Each optical transceiver carries its type and serial number on one outer face, on a piece that this brief asks for, 100,000 a year. The face has a recess 30.2 x 16.8 mm and 0.15 mm deep, with corner radii of 1 mm, in nickel-plated metal. The module slides into a close-fitting cage many times, so nothing may stand above the face, and the case reaches 70 °C.

The label must stay legible and never catch on the cage. White self-adhesive polyester, 0.1 thick in all, lies 0.05 below the surrounding face.

At 26.6 x 15 it leaves 1.8 at each end of the recess and 0.9 along each side. It can be placed a little off centre without riding up on the edge.

The corners have a radius of 1, since a square corner lifts first. The outline is die cut from the roll.

The model, in CadQuery:

```python
"""Label."""

import cadquery as cq

LABEL_SIZE, LABEL_R, LABEL_T = (26.6, 15), 1, 0.1

result = (
    cq.Workplane("XY")
    .box(*LABEL_SIZE, LABEL_T, centered=(True, True, False))
    .edges("|Z")
    .fillet(LABEL_R)
)
```
